This bracket carries the starboard manipulator of a model submersible on the chin of its hull. The arm is swung by hand.

Datum: the arm's upright yaw axis at the bracket's top face.

- Arm: a foot 48 mm across and 5 mm thick, flush with the top. Its 12 mm spigot turns in a bush of 14 mm outside diameter, 6 mm long. Two 6 mm pins, 18 mm from the axis to port and starboard, reach 5 mm below the foot and must end the swing at 60 degrees each way.
- A 37 mm washer pulls up against a face 13 mm below the top, drawn by disc springs with 515 N; their screw is reached from below.
- Hull: curved skin roughly 0.1 m aft, data supplied. Two M6 bolts come through it fore and aft, 20 mm down, 6 and 21 mm inboard.
- A basket is screwed on 30 mm inboard, 9 mm down, 28 mm aft and 12 mm ahead.
- A dummy ram, 12 mm thick, lies with its axis 14 mm above the top, from 64 to 25 mm aft.
- Load: 30 N, 430 mm out.
- Three a year.

One face follows a curved hull and the rest is pockets, so the bracket is printed in nylon and painted.

The top plate is 13 mm thick. A 49 mm recess, 5 mm deep, takes the foot and leaves an 8 mm web for the bush. The bush's seat is reamed after printing, because a printed bore is too rough for a bearing.

Two curved slots in the web hold the pins and end the swing. 30 N at 430 mm is 12.9 N m; shared by two pins at 18 mm, that is 358 N each on 6 x 5 mm, or 12 MPa. The nylon bears that pressure; the bracket as a whole is to be tested.

The underside is hollow, which gives access to the spring screw and the bolt heads. The inboard wall is 12 mm thick, except where the channel for one bolt's head and the room for the washer cut into it, and the outboard wall 4 mm. 13 mm holes through the front let a key reach the M6 heads. The basket's screws enter the solid top plate.

A small cradle on top holds the ram. The back is trimmed to the hull with a glue line, so bond and bolts share the load.

CAD program (build123d, mm):

```python
"""Starboard arm bracket, in the submersible's coordinates: x forward, y to port, z up.

The brief's datum is at (570, -150, 250). The bracket is drawn to port and then mirrored.
"""

import math
from collections import namedtuple
from functools import cache
from build123d import *

Bore = namedtuple("Bore", "at along d depth kind", defaults=["plain"])  # kind: plain, tap, tap through or ream
PITCH = {1.6: 0.35, 2: 0.4, 3: 0.5, 4: 0.7, 5: 0.8, 6: 1, 8: 1.25}  # ISO 261, coarse
CLEAR = {1.6: 1.8, 3: 3.4, 4: 4.5, 6: 6.6, 8: 9}  # ISO 273
PILOT = {2.2: 1.7, 2.9: 2.3, 3.5: 2.8, 4.2: 3.3}  # for ISO 1478 tapping screws
DOWN = (0, 0, -1)
BOND = 0.05
DECK_Z = 712
LAP = 9  # the sections of each half of the hull are centred this far past the middle plane
HULL_ROWS = [  # control sections of the round body: x, keel, crown, half width
    (-910, 424, 472, 24), (-855, 403, 493, 45), (-780, 371, 525, 77), (-680, 328, 568, 120), (-580, 285, 611, 163), (-480, 242, 654, 206),
    (-380, 210, 693, 243), (-280, 178, 721, 272), (-180, 160, 744, 283), (-80, 160, 744, 283), (40, 160, 744, 283), (160, 160, 744, 283),
    (270, 160, 744, 283)]
BOW_NET = [  # control points of chin and brow, keel to crown; the last row is the stem
    [(349, 0, 157), (348, 71, 166), (348, 131, 189), (348, 184, 223), (353, 228, 269), (358, 263, 326), (363, 283, 386), (362, 290, 443),
     (362, 287, 499), (367, 270, 565), (370, 233, 630), (373, 184, 680), (375, 130, 715), (378, 70, 738), (380, 0, 747)],
    [(415, 0, 165), (412, 69, 173), (405, 127, 194), (400, 178, 226), (405, 225, 272), (416, 262, 333), (426, 280, 396), (427, 283, 435),
     (429, 285, 472), (446, 271, 547), (462, 231, 624), (472, 179, 680), (481, 126, 715), (485, 68, 738), (489, 0, 747)],
    [(463, 0, 172), (458, 68, 181), (442, 123, 198), (431, 175, 227), (429, 222, 273), (433, 258, 336), (447, 276, 401), (457, 281, 437),
     (462, 280, 465), (504, 271, 531), (536, 231, 616), (554, 174, 680), (566, 120, 715), (575, 65, 737), (579, 0, 745)],
    [(485, 0, 179), (485, 63, 185), (471, 115, 200), (458, 170, 231), (450, 214, 280), (450, 249, 342), (466, 266, 408), (478, 270, 449),
     (489, 264, 465), (552, 267, 522), (604, 230, 605), (622, 168, 675), (633, 114, 710), (640, 59, 731), (641, 0, 738)],
    [(495, 0, 183), (498, 58, 192), (497, 101, 203), (482, 147, 246), (480, 180, 298), (486, 204, 356), (503, 218, 421), (519, 220, 466),
     (534, 218, 475), (614, 235, 537), (681, 215, 601), (686, 153, 667), (684, 104, 701), (685, 52, 720), (680, 0, 727)],
    [(499, 0, 187), (503, 48, 197), (514, 87, 213), (511, 108, 259), (524, 122, 313), (542, 129, 371), (565, 135, 434), (578, 138, 479),
     (590, 135, 491), (672, 161, 556), (740, 164, 608), (735, 123, 658), (723, 85, 688), (715, 45, 707), (707, 0, 716)],
    [(502, 0, 189), (508, 34, 200), (517, 70, 225), (534, 86, 266), (553, 86, 319), (577, 86, 376), (601, 86, 439), (620, 91, 489),
     (621, 91, 506), (698, 104, 563), (766, 107, 613), (763, 86, 651), (746, 60, 679), (732, 33, 697), (720, 0, 708)],
    [(503, 0, 191), (511, 18, 203), (520, 38, 230), (535, 55, 271), (556, 63, 324), (579, 66, 382), (603, 67, 443), (625, 71, 494),
     (628, 64, 507), (710, 57, 564), (780, 56, 615), (777, 45, 648), (759, 31, 674), (742, 17, 691), (726, 0, 704)],
    [(504, 0, 192), (512, 0, 204), (523, 0, 230), (540, 0, 271), (561, 0, 324), (584, 0, 381), (608, 0, 441), (627, 0, 490),
     (631, 0, 505), (714, 0, 564), (784, 0, 615), (782, 0, 647), (764, 0, 673), (744, 0, 689), (728, 0, 702)],
]
ARM_X, ARM_Y, BRACKET_Z, BRACKET_W, BRACKET_DECK = 570, 150, 250, 60, 13
BRACKET_SIDE = [(450, 216), (566, 216), (603, BRACKET_Z - 3), (603, BRACKET_Z), (450, BRACKET_Z)]
BRACKET_POCKET_X, BRACKET_BOLTS, BRACKET_NUT_X = 500, [(129, 230), (144, 230)], 422  # y, z: through the hull's skin
YAW_FOOT_D = 48
YAW_FOOT_T = 5
YAW_BUSH_OD = 14
YAW_WASHER_D = 37
STOP_D = 6
STOP_PLAY = 0.2
YAW_STOP_R = 18
YAW_PIN_L = 10
YAW_RANGE = 60
RAM_X, RAM_D, RAM_Z = 506, 12, 264
BASKET_X = 562
BASKET_Z = 230
BASE = (Align.CENTER, Align.CENTER, Align.MIN)
CUT = Mode.SUBTRACT


def flipped(point, side=-1):
    return tuple(v * k for v, k in zip(point, (1, side, 1)))


def corner_path(corners):
    """The lines and arcs (start, end, radius; + is anticlockwise) round corners (u, v) or (u, v, radius)."""
    bends = []
    for before, corner, after in zip(corners[-1:] + corners[:-1], corners, corners[1:] + corners[:1]):
        at = Vector(*corner[:2])
        into, out = (at - Vector(*before[:2])).normalized(), (Vector(*after[:2]) - at).normalized()
        turn, radius = math.atan2(into.cross(out).Z, into.dot(out)), sum(corner[2:])
        back = radius * math.tan(abs(turn) / 2)
        bends.append((at - into * back, at + out * back, math.copysign(radius, turn)))
    path = [step for bend, following in zip(bends, bends[1:] + bends[:1]) for step in (bend, (bend[1], following[0], 0))]
    return [step for step in path if (step[1] - step[0]).length > 1e-6]


def outline(corners):
    with BuildSketch() as sketch:
        with BuildLine():
            for start, end, radius in corner_path(list(corners)):
                RadiusArc(start, end, -radius) if radius else Line(start, end)
        make_face()
    return sketch.sketch


def block(x0, x1, y0, y1, z0, z1, mode=Mode.ADD):
    with Locations((x0, y0, z0)):
        Box(x1 - x0, y1 - y0, z1 - z0, align=Align.MIN, mode=mode)


def rod(start, end, d, mode=Mode.ADD):
    run = Vector(end) - Vector(start)
    with Locations(Plane(Vector(start), z_dir=run).location):
        Cylinder(d / 2, run.length, align=BASE, mode=mode)


def pilot(bore):
    """Diameter and depth of the drill for a hole."""
    if bore.kind.startswith("tap"):
        return round(bore.d - PITCH[bore.d] + 0.01, 1), bore.depth + 3 * PITCH[bore.d]
    return (round(bore.d - 0.1, 1), bore.depth + 0.5) if bore.kind == "ream" else (bore.d, bore.depth)


def drill(bores):
    for bore in bores:
        d, depth = pilot(bore)
        steps = [(bore.d / 2, bore.depth)] * (d < bore.d)
        tool = outline([(0, -bore.d), (bore.d / 2, -bore.d), *steps, (d / 2, depth), (0, depth + 0.3 * d)])
        mouth = Plane(Vector(bore.at), z_dir=Vector(bore.along))
        revolve(mouth.location * (Plane.XZ * tool), Axis(bore.at, bore.along), mode=CUT)


GIRTH = len(BOW_NET[0]) - 1


@cache
def hull_net():
    step = math.pi / GIRTH
    full = 3 / (2 + math.cos(step))  # control points stand outside the circle that they give
    net = [[(x, full * (half + LAP) * math.sin(k * step), (keel + crown - full * (crown - keel) * math.cos(k * step)) / 2) for k in range(GIRTH + 1)]
           for x, keel, crown, half in HULL_ROWS] + BOW_NET
    net.append([flipped(p) for p in net[-2]])
    return [[flipped(row[1]), *row, flipped(row[-2])] for row in net]


def net_point(along, around, rise):
    """A point of the cubic B-spline surface over the net."""
    def weights(t, count):
        first = min(int(t), count - 4)
        u = t - first
        return list(enumerate(((1 - u) ** 3, 3 * u**3 - 6 * u**2 + 4, -3 * u**3 + 3 * u**2 + 3 * u + 1, u**3), first))

    net = hull_net()
    shares = [(a * b / 36, net[i][j]) for i, a in weights(along, len(net)) for j, b in weights(around, GIRTH + 3)]
    x, y, z = (sum(share * point[k] for share, point in shares) for k in range(3))
    return Vector(x, y - LAP, DECK_Z + rise * (z - DECK_Z))


@cache
def skin(depth, rise=1):
    """The solid port half of the hull, lofted so deep under its outer face."""
    stem, sections = len(hull_net()) - 3, []
    for along in [k / 3 for k in range(3 * stem + 1)]:
        row, u = [], min(along, stem - 0.02)
        for v in [k / 2 for k in range(2 * GIRTH + 1)]:
            normal = (net_point(u, v + 0.01, rise) - net_point(u, v - 0.01, rise)).cross(net_point(u + 0.01, v, rise) - net_point(u - 0.01, v, rise))
            p = net_point(along, v, rise) - normal.normalized() * depth
            row.append(Vector(p.X if along else net_point(0, 0, rise).X, -LAP if along == stem or v in (0, GIRTH) else p.Y, p.Z))
        sections.append(row)
    side = Shell.make_loft([Wire([Edge.make_spline(row, parameters=list(range(len(row))))]) for row in sections]).face()
    stern, *rim = side.edges().sort_by(Axis.X)
    post = Edge.make_line(sections[0][0], sections[0][-1])
    return Solid(Shell([side, Face(Wire([stern, post])), Face(Wire([*rim, post]))]))


BASKET_SCREWS = [(BASKET_X + dx, BASKET_Z + 11) for dx in (-20, 20)]


def stop_track(radius, first, last, play):
    """The room of a stop pin between two angles; it has play at its sides and none at its round ends."""
    short = math.degrees(play / radius)
    with BuildSketch() as sketch:
        SlotArc(Edge.make_circle(radius, start_angle=first + short, end_angle=last - short), STOP_D + 2 * play)
    return sketch.sketch


def yaw_seat(side):
    return Bore((ARM_X, side * ARM_Y, BRACKET_Z - YAW_FOOT_T), DOWN, YAW_BUSH_OD + 2 * BOND, BRACKET_DECK - YAW_FOOT_T + 1, "ream")


def make_port_arm_bracket():
    inner, outer, under = ARM_Y - BRACKET_W / 2, ARM_Y + BRACKET_W / 2, BRACKET_Z - BRACKET_DECK
    with BuildPart() as bracket:
        extrude(Plane.XZ.offset(-ARM_Y) * outline(BRACKET_SIDE), BRACKET_W / 2, both=True)
        block(BRACKET_POCKET_X, ARM_X + 12, inner + 12, outer - 4, 0, under, CUT)
        block(RAM_X + 8, RAM_X + 22, ARM_Y - 5, ARM_Y + 5, BRACKET_Z, RAM_Z - 2)
        rod((RAM_X, ARM_Y, RAM_Z), (ARM_X, ARM_Y, RAM_Z), RAM_D + 2 * BOND, CUT)
        add(skin(-BOND), mode=CUT)
        for y, z in BRACKET_BOLTS:
            rod((BRACKET_NUT_X, y, z), (BRACKET_POCKET_X, y, z), CLEAR[6], CUT)
            rod((BRACKET_POCKET_X, y, z), (ARM_X + 40, y, z), 13, CUT)
        rod((ARM_X, ARM_Y, 0), (ARM_X, ARM_Y, under), YAW_WASHER_D + 2, CUT)
        rod(yaw_seat(1).at, (ARM_X, ARM_Y, BRACKET_Z), YAW_FOOT_D + 1, CUT)
        drill([yaw_seat(1)])
        for middle in (90, 270):
            extrude(Pos(ARM_X, ARM_Y, BRACKET_Z) * stop_track(YAW_STOP_R, middle - YAW_RANGE, middle + YAW_RANGE, 2 * STOP_PLAY), YAW_PIN_L + 0.5, dir=DOWN, mode=CUT)
        for x, z in BASKET_SCREWS:
            rod((x, inner, z), (x, inner + 10, z), PILOT[2.9], CUT)
    return bracket.part


part = make_port_arm_bracket()

with BuildPart() as other:
    add(mirror(part, Plane.XZ, mode=Mode.PRIVATE))

result = other.part
```
